Between a robot's climbing carriage and its column there is an open gap at each side, with guide blocks and grease fittings in it. We need a cover that shields them from cardboard and knocks and comes off for service.

Datum: midway between two M5 threads in the edge of the 25 mm thick carriage plate. The threads are 170 mm apart in height, at the middle of the thickness.

- The guide blocks stand 12 to 59 mm behind the datum; cover that depth.
- Grease fittings lie up to 176 mm above and below it; cover at least 480 mm of height in all.
- Stay within the carriage plate's ends, 278 mm above and 302 mm below.
- The column's front is 101 mm behind; keep 20 mm away.
- No load but a knock. 120 a year.

Nothing loads this cover, so it is a flat 2 mm sheet of S235, laser-cut and powder coated. Needing no fold, it fits either side of the carriage.

It is 84 mm wide. The front edge is flush with the carriage plate, 12.5 mm before the datum, and the rear edge lies 71.5 mm behind it. That covers the blocks' depth with 12 mm to spare and stays about 30 mm from the column's front.

The height is 536 mm, centred on the screws. The upper end then stops 10 mm short of the carriage plate's end and the lower one 34 mm short.

Two 5.5 mm holes, 170 mm apart, take the M5 screws, so two screws free it for service. The corners have a 3 mm radius, and the outer edges a 0.3 mm chamfer on both faces.

The model, in build123d:

```python
"""Side cover. Its origin is the brief's datum: the height runs along x, +y points back to the column, and +z away from the carriage."""

from build123d import *

THIN_EDGE_BREAK = 0.3
CLEAR = {3: 3.2, 4: 4.5, 5: 5.5, 6: 6.6, 8: 9, 10: 11, 12: 13.5, 16: 17.5, 20: 22}
COVER_T = 2
CARRIAGE_T = 25
SIDE_COVER_W = 84
SIDE_COVER_H = 536
SIDE_COVER_SCREWS = 170


def grid(dx, dy, nx=2, ny=2, at=(0, 0)):
    return [(at[0] + dx * (i - (nx - 1) / 2), at[1] + dy * (j - (ny - 1) / 2)) for i in range(nx) for j in range(ny)]


UP = (0, 0, 1)
DOWN = (0, 0, -1)


def pierce(d, points=((0, 0),)):
    with Locations(*points):
        Circle(d / 2, mode=Mode.SUBTRACT)


def rim_edges(plate, *ways):
    """The outer edges of a plate's faces that look those ways."""
    flats = plate.faces().filter_by(Plane.XY)
    return [edge for way in ways for edge in flats.sort_by(Axis((0, 0, 0), way))[-1].outer_wire().edges()]


with BuildPart() as cover:
    with BuildSketch():
        with Locations((0, (SIDE_COVER_W - CARRIAGE_T) / 2)):
            RectangleRounded(SIDE_COVER_H, SIDE_COVER_W, 3)
        pierce(CLEAR[5], grid(SIDE_COVER_SCREWS, 0, 2, 1))
    extrude(amount=COVER_T)
    chamfer(rim_edges(cover, UP, DOWN), THIN_EDGE_BREAK)

result = cover.part
```
